People of 120 kg will stand on this tread beside the cabin floor. Datum: the front end of the step's frame, at the floor beam's outer face.

The frame is slotted profile, 1,626 mm long and 360 mm wide. Its cross bars are 40 mm wide, centred 20, 668, 943 and 1,606 mm from the front, with a slot along each. A 40 mm edge beam runs along the outer side, its slot 340 mm out. The inner edge has no support, and floor plates end at the datum face.

A pillar with a sensor beside it stands up through the tread, 773 to 883 mm from the front. It moves sideways between 10 and 290 mm out, while the floor rises and falls past it. Keep 8 mm clear of it. Shoes must not catch on anything. Two a year.

Between the two rear bars the plate spans 623 mm. Taken as a simple beam over the full width, 9.53 mm of 6061 under 1,200 N bends by about 3.4 mm at 34 MPa. With 6.35 mm plate it would give 11 mm underfoot, so I keep the thicker one.

It is laser-cut in one piece, 1,626 × 359 mm, 1 mm short of the floor plates. The pillar needs a notch 170 mm wide, open to the inner side and reaching 300 mm out, 10 mm past the pillar's outermost place. Its inner corners have a 30 mm radius, since a foot's load turns round them. The 60 mm strip left outside the notch lies on the edge beam.

The notch is not safe, and I have found no cure within the brief. With the pillar at either end of its travel, an opening of 170 × 210 mm is left beside it, where a foot can drop through and be trapped when the pillar or the floor moves. Before anyone stands here, the opening needs a cover on both sides of the pillar that follows it sideways, bears 1,200 N and has no edge to catch a shoe. Such a cover has nowhere to go. On each side it must shrink from 210 to 10 mm, with the floor beam right behind it on the inner side and the edge beam 20 mm behind it on the outer. If it slides over the floor plates and the tread instead, its edge stands proud. A notch cut close, with 8 mm each side of pillar and sensor, would still be 126 mm wide and let a foot through.

The lead engineer has to choose: allow a cover that lies on top with a bevelled edge, or fence off the tread round the pillar. Until that cover or fence is fitted, nobody may stand on the tread.

Nineteen countersunk M6 holes, seven along the edge beam and three on each cross bar, follow the slots and leave the tread flush. Without them the plate can't be screwed down. They are 6.6 mm through, countersunk at 90° to 13.4 mm from above. Those on the edge beam lie 340 mm out, every 240 mm from 93 to 1,533 mm from the front; those on each cross bar lie on its centre line, 30, 160 and 290 mm out.

The model, in OpenSCAD:

```openscad
// Right step. x runs rearward, y outward and z up from the underside; the brief's datum lies at x = 682, y = 560.

$fn = 96;
eps = 0.01;

PLATE = 9.53;
CORNER = 2;
FLOOR_Y = 560;
SEAM = 1;
STEP_X = [682, 2308];
STEP_Y = 920;
STEP_NOTCH = [1430, 1600, 860, 30];  // x from, x to, y of the end, corner radius
STEP_BARS = [702, 1350, 1625, 2288];  // middles of the cross bars
STEP_SCREWS = [-720:240:720];  // from the plate's middle
STEP_BAR_SCREWS = [30, 160, 290];  // along a cross bar
SCREW_CLEAR = 6.6;  // countersunk M6
SCREW_HEAD = 13.44;

// A rectangle with rounded corners.
module outline(u0, u1, v0, v1, radius) {
    offset(r = radius) offset(delta = -radius)
        translate([u0, v0]) square([u1 - u0, v1 - v0]);
}

// Clearance hole through the plate, with a 90 degree countersink at the top.
module screw_hole() {
    depth = (SCREW_HEAD - SCREW_CLEAR) / 2;
    rotate_extrude()
        polygon([
            [0, -eps],
            [SCREW_CLEAR / 2, -eps],
            [SCREW_CLEAR / 2, PLATE - depth],
            [SCREW_HEAD / 2 + eps, PLATE + eps],
            [0, PLATE + eps]
        ]);
}

// Screws into the slots of the edge beam and the cross bars
module screw_holes() {
    for (u = STEP_SCREWS)
        translate([(STEP_X[0] + STEP_X[1]) / 2 + u, STEP_Y - 20, 0]) screw_hole();
    for (x = STEP_BARS, v = STEP_BAR_SCREWS)
        translate([x, FLOOR_Y + v, 0]) screw_hole();
}

module plate() {
    x0 = STEP_NOTCH[0];
    x1 = STEP_NOTCH[1];
    y = STEP_NOTCH[2];
    radius = STEP_NOTCH[3];
    linear_extrude(height = PLATE)
        difference() {
            outline(STEP_X[0], STEP_X[1], FLOOR_Y + SEAM, STEP_Y, CORNER);
            outline(x0, x1, 2 * FLOOR_Y - y, y, radius);
        }
}

difference() {
    plate();
    screw_holes();
}
```
